Behind the glazed door of an outdoor cabinet, a hinged panel carries the instruments and covers the switchgear. From the centre of its front face, x right and z up, in mm: a controller needs a 113 square cut-out at (-143, 13). Two meters, 62 in diameter, sit at (22, 30) and (129, 30), each with M4 studs 32 right and up, and 32 left and down. Six 22.3 holes for lamps and buttons lie at z = -63, from x = -31 at 46 pitch; their heads are 29 wide. A latch at (267, 0) is 19 round with level flats 16 apart. Welded hinges turn about x = -296, 4.5 in front of the face, at z = ±62. M6 studs are welded on the panel's back: one at (-245, 16) for the earth wire, two at (181, 62) and (243, 62) for a voltage transformer, and one at (-180, -80) for a cable tie mount. When shut, the panel's back presses the plunger of an interlock at (264, -61.5). The posts stand 594 apart; the right one has a lip 20 behind the face, on which the panel shuts. Height is free up to 240. Hands push with 50 N. Sheltered, damp air; 200 yearly.

The panel is sheltered, so it is plain steel DC01, 1.5 mm thick, powder coated after the hinges and studs are welded on. The studs' threads are masked, so that the earth wire meets bare metal. A laser cuts all the openings in one pass, which holds their places to each other.

At 590 mm wide it clears each post by 2 mm. Its 202 mm height leaves about 23 mm below the heads of the lamps and buttons.

Four flanges, 20 mm deep, make a shallow pan. The right one shuts on the post's lip with no extra part. They also give the stiffness: beside the controller's cut-out only 89 mm of sheet remains. With its flanges that section has about 5,500 mm⁴, and 50 N in the middle of a 590 mm span bends it 0.2 mm. As flat sheet it would bow by tens of millimetres.

The latch hole is 19.2 mm with flats 16.2 mm apart, so the barrel can't turn.

The part in CadQuery (millimetres):

```python
"""Inner panel, without its welded hinges and studs.

It lies with its front face up on z = 0, so y here is the brief's z.
Sizes named _Z are heights in the cabinet; PANEL_Z is that of the panel's centre.
"""

import cadquery as cq

SKIN = 1.5
SEAM = 0.1  # half the root gap at the corners
CLEAR = {3: 3.4, 4: 4.5, 5: 5.5, 6: 6.6, 12: 13}
LOCK_D = 19
LOCK_FLATS = 16
PANEL_W, PANEL_H = 590, 202
PANEL_D = 20
PANEL_Z = 544
PANEL_LOCK_X = 267
DEVICE_Z, DEVICE_PITCH = 481, 46
DEVICE_X = [-31 + k * DEVICE_PITCH for k in range(6)]  # four lamps, stop, start
DEVICE_HOLE = 22.3
METER_X, METER_Z = (22, 129), 574
METER_D = 62
METER_STUD = 32
CONTROLLER_X, CONTROLLER_Z = -143, 557
CUTOUT = 113
SIDES = (-1, 1)


def folded(plane, t, w, depth):
    """Section of a sheet folded down at both sides, w wide over the flanges; inside bend radius t."""
    x, bend = w / 2, 2 * t
    return (
        cq.Workplane(plane)
        .moveTo(x, -depth)
        .lineTo(x, -bend)
        .tangentArcPoint((x - bend, 0), relative=False)
        .lineTo(-x + bend, 0)
        .tangentArcPoint((-x, -bend), relative=False)
        .lineTo(-x, -depth)
        .lineTo(-x + t, -depth)
        .lineTo(-x + t, -bend)
        .tangentArcPoint((-x + bend, -t), relative=False)
        .lineTo(x - bend, -t)
        .tangentArcPoint((x - t, -bend), relative=False)
        .lineTo(x - t, -depth)
        .close()
    )


def pan(w, h, depth, t=SKIN):
    """A sheet with its outer face on z = 0 and four flanges folded down; the corners have round reliefs and lap for welding."""
    bend, relief = 2 * t, t / 2
    reliefs = (
        cq.Workplane("XY")
        .rect(w - 2 * bend, h - 2 * bend, forConstruction=True)
        .vertices()
        .circle(relief)
        .extrude(-t)
    )
    sheet = (
        cq.Workplane("XY")
        .rect(w - 2 * bend, h - 2 * bend)
        .extrude(-t)
        .cut(reliefs)
        .union(folded("XZ", t, w, depth).extrude(h / 2 - bend - relief, both=True))
        .union(folded("YZ", t, h, depth).extrude(w / 2 - bend - relief, both=True))
    )
    base = cq.Workplane("XY", origin=(0, 0, -depth))
    for side in SIDES:
        sheet = sheet.union(
            base.center(side * (w - t) / 2, 0)
            .rect(t, h - 2 * t - 4 * SEAM)
            .extrude(depth - bend - relief)
        )
    for side in SIDES:
        sheet = sheet.union(
            cq.Workplane("XY", origin=(0, side * (h - t) / 2, -depth))
            .rect(w - t, t)
            .extrude(depth - bend - relief)
        )
    return sheet


def lock_hole(x, y):
    """The double-D hole of a quarter-turn lock."""
    flats = cq.Workplane("XY").center(x, y).rect(2 * LOCK_D, LOCK_FLATS + 0.2).extrude(-SKIN)
    return cq.Workplane("XY").center(x, y).circle(LOCK_D / 2 + 0.1).extrude(-SKIN).intersect(flats)


controller = (
    cq.Workplane("XY")
    .center(CONTROLLER_X, CONTROLLER_Z - PANEL_Z)
    .rect(CUTOUT, CUTOUT)
    .extrude(-SKIN)
)
meters = (
    cq.Workplane("XY")
    .pushPoints([(x, METER_Z - PANEL_Z) for x in METER_X])
    .circle(METER_D / 2 + 0.5)
    .extrude(-SKIN)
)
studs = (
    cq.Workplane("XY")
    .pushPoints([(x + side * METER_STUD, METER_Z - PANEL_Z + side * METER_STUD) for x in METER_X for side in SIDES])
    .circle(CLEAR[4] / 2)
    .extrude(-SKIN)
)
devices = (
    cq.Workplane("XY")
    .pushPoints([(x, DEVICE_Z - PANEL_Z) for x in DEVICE_X])
    .circle(DEVICE_HOLE / 2)
    .extrude(-SKIN)
)

panel = (
    pan(PANEL_W, PANEL_H, PANEL_D)
    .cut(controller)
    .cut(meters)
    .cut(studs)
    .cut(devices)
    .cut(lock_hole(PANEL_LOCK_X, 0))
)

result = panel
```
